A slip coupling, 108 mm in diameter, turns at 7.7 rpm inside a sheet-metal housing on a chip conveyor. The housing's back is open, so that the coupling can be set. This part closes it.
- Datum: the shaft's axis, and the plate from which the housing starts.
- The housing is 151 mm long, and its back lies 62 mm behind the axis. The opening runs from a lip's edge, 66.9 mm above the axis, down to the underside, 65.1 mm below it. The underside's sheet ends 60 mm behind the axis.
- The starting plate stands out past the housing's back.
- M5 nuts sit 40 and 111 mm from that plate: two in the lip, 73.9 mm above the axis, and two in the underside, 49 mm behind it.
- The coupling may run 2.5 mm out of line.
- Two clamp screws under the housing, 30 mm to each side of the axis and 83 mm below it, stay reachable.
- No access without a tool. Splash. 300 a year.

The nuts lie in two faces square to each other, so the guard is an L: a back panel with a 22 mm flange under the housing. It is laser-cut from 2 mm S235, folded once and coated. With four M5 screws out, it draws straight back and leaves the whole opening free for setting the coupling.

The panel laps 16 mm over the lip, and the flange 20 mm under the housing, so both long edges are closed. The fold's 2 mm inside radius falls just beyond the underside's edge and doesn't foul it.

Inside, the panel is 62 − 54 = 8 mm from the coupling, and still 5.5 mm with the shafts 2.5 mm out of line.

I make it 149 mm long, 1 mm short at each end, so that it goes in beside the projecting plate without scraping paint. The flange hangs only 2 mm below the housing, well above the clamp screws.

The model, in CadQuery:

```python
"""Coupling guard. Closes the back of the drive housing."""

from math import pi, sin
import cadquery as cq

CLEARANCE = {4: 4.5, 5: 5.5, 6: 6.6, 8: 9}
CORNER = 2
WIDTH = 230
WALL, SHEET = 3, 2  # mild steel is bent to an inside radius of one thickness
HALF = WIDTH / 2
HEAD_FLOOR = 240
COVER_THREAD = 5
PITCH = 25.4
ROLLER = 15.88
HEAD_TEETH = 10
HEAD_R = PITCH / 2 / sin(pi / HEAD_TEETH)
RAIL = 6
RIDE = ROLLER / 2 + 0.1
LOW_RUN = WALL + RAIL + RIDE
HEAD_Z = HEAD_FLOOR + LOW_RUN + HEAD_R
BAR = 12
SLIDE = 5
SLIDE_X = HALF + BAR + SLIDE  # outer face
HOUSING_END, HOUSING_WIDTH, HOUSING_TOP, HOUSING_BOTTOM = 291, 124, 385, 233
REDUCER_PLATE = 8
HOUSING_LENGTH = HOUSING_END - REDUCER_PLATE - SLIDE_X
GUARD_END, GUARD_EDGE, GUARD_FLANGE, GUARD_DROP, GUARD_GAP = 40, 13, 22, 4, 1
GUARD_SCREWS = (GUARD_END, HOUSING_LENGTH - GUARD_END)


y, low, high = HOUSING_WIDTH / 2, HOUSING_BOTTOM - HEAD_Z, HOUSING_TOP - HEAD_Z
part = (
    cq.Workplane("YZ")
    .workplane(offset=GUARD_GAP)
    .moveTo(y - GUARD_FLANGE, low)
    .lineTo(y - SHEET, low)
    .radiusArc((y, low + SHEET), -SHEET)
    .lineTo(y, high - GUARD_DROP)
    .lineTo(y + SHEET, high - GUARD_DROP)
    .lineTo(y + SHEET, low + SHEET)
    .radiusArc((y - SHEET, low - SHEET), 2 * SHEET)
    .lineTo(y - GUARD_FLANGE, low - SHEET)
    .close()
    .extrude(HOUSING_LENGTH - 2 * GUARD_GAP)
)

# The edges across a bent sheet's thickness.
part = part.edges("(|Y and >Z) or (|Z and <Y)").fillet(CORNER)

# Two in the housing's lip and two in its underside.
result = (
    part.copyWorkplane(cq.Workplane("XZ"))
    .pushPoints([(x, high - GUARD_EDGE) for x in GUARD_SCREWS])
    .circle(CLEARANCE[COVER_THREAD] / 2)
    .cutThruAll()
    .copyWorkplane(cq.Workplane("XY"))
    .pushPoints([(x, y - GUARD_EDGE) for x in GUARD_SCREWS])
    .circle(CLEARANCE[COVER_THREAD] / 2)
    .cutThruAll()
)
```
